The sloping control panel of a laboratory machine has screws only in its lower half. Two of these parts hold its top edge to the deck, with no fastener in view. Origin: lower edge of the deck's front lip, on its front face; y to the rear, z up.
- The lip is 2 mm thick and hangs straight down.
- The panel's outer surface leans 22° from upright, lower end forward, and passes through y −23, z +18.
- Two moulded bosses for 2.9 mm tapping screws end 12.9 mm behind that surface, 28 and 43 mm down the slope from that point.
- For fitting, the panel comes in 8 mm low and is then raised.
- It must not come forward when pulled by hand or rattle noticeably.
- 3,000 a year.

The panel arrives from below, so a tongue that rises behind the deck's lip can hold it without a fastener. It is a strip of 2 mm DC01, 16 mm wide, laser-cut with two bends, then tumbled and zinc plated.

One leg lies flat on the two boss ends and so leans at the panel's 22°. Two 3.4 mm holes take its screws, which stop it from turning. A level web runs back under the lip with 1.5 mm of space. The tongue then stands up behind the lip and overlaps it by 7 mm. That is less than the 8 mm by which the panel is lowered, so it passes freely.

The gap behind the lip is 0.5 mm: enough for bending tolerance, small enough to limit rattle. Both bends have a 2 mm inside radius.

The part in OpenSCAD (millimetres):

```openscad
// Panel hook. It rises behind the deck's lip; z = 0 is the underside of its level web,
// 3.5 below the lip's lower edge, and y = 0 is 23 in front of the lip's front face.

$fn = 96;
eps = 0.01;

DECK_Z = 270;
SKIN = 2;
SEAM_Y = 23;
DECK_LIP = 18;  // stiffens the deck's front edge and takes the panel hooks
FASCIA_ANGLE = 22;
BOARD_DROP = 12.9;
HOOK_W = 16;
HOOK_SCREWS = [-28, -43];
HOOK_PLAY = 0.5;
HOOK_CATCH = 7;

HOOK_Z = DECK_Z - DECK_LIP - 1.5 - SKIN;

function polar(radius, angle) = radius * [cos(angle), sin(angle)];

// [y, z] of the seat's origin, in the plane of the leg's rear face
seat = [0, DECK_Z - HOOK_Z] - polar(BOARD_DROP + SKIN, 180 - FASCIA_ANGLE);
back = SEAM_Y + 2 * SKIN + HOOK_PLAY;
top = DECK_Z - DECK_LIP + HOOK_CATCH - HOOK_Z;

// Arc of radius r that rounds the corner p on the way from a to b
function fillet(a, p, b, r) =
    let (
        u = (a - p) / norm(a - p),
        v = (b - p) / norm(b - p),
        m = (u + v) / norm(u + v),
        half = acos(u * v) / 2,
        centre = p + m * r / sin(half),
        middle = atan2(-m[1], -m[0]),
        sweep = sign(cross(v, u)) * (180 - 2 * half),
        n = ceil($fn * abs(sweep) / 360)
    )
    [for (i = [0:n]) centre + polar(r, middle + sweep * (i / n - 0.5))];

// One face of the sheet, from the top of the catch to the toe
function side(t) =
    let (
        toe = seat + polar(HOOK_SCREWS[1] - 7, 90 - FASCIA_ANGLE) + polar(t, 180 - FASCIA_ANGLE),
        tip = [back - t, top],
        heel = [back - t, t],
        knee = [toe[0] + (t - toe[1]) * tan(FASCIA_ANGLE), t]
    )
    concat(
        [tip],
        fillet(tip, heel, knee, 2 * SKIN - t),
        fillet(heel, knee, toe, SKIN + t),
        [toe]
    );

function reversed(points) = [for (i = [len(points) - 1:-1:0]) points[i]];

module section() {
    polygon(concat(side(SKIN), reversed(side(0))));
}

module hook() {
    difference() {
        rotate([90, 0, 90])
            linear_extrude(HOOK_W, center = true)
                section();
        translate([0, seat[0], seat[1]])
            rotate([90 - FASCIA_ANGLE, 0, 0])
                for (y = HOOK_SCREWS)
                    translate([0, y, -eps])
                        cylinder(d = 3.4, h = SKIN + 2 * eps);
    }
}

hook();
```
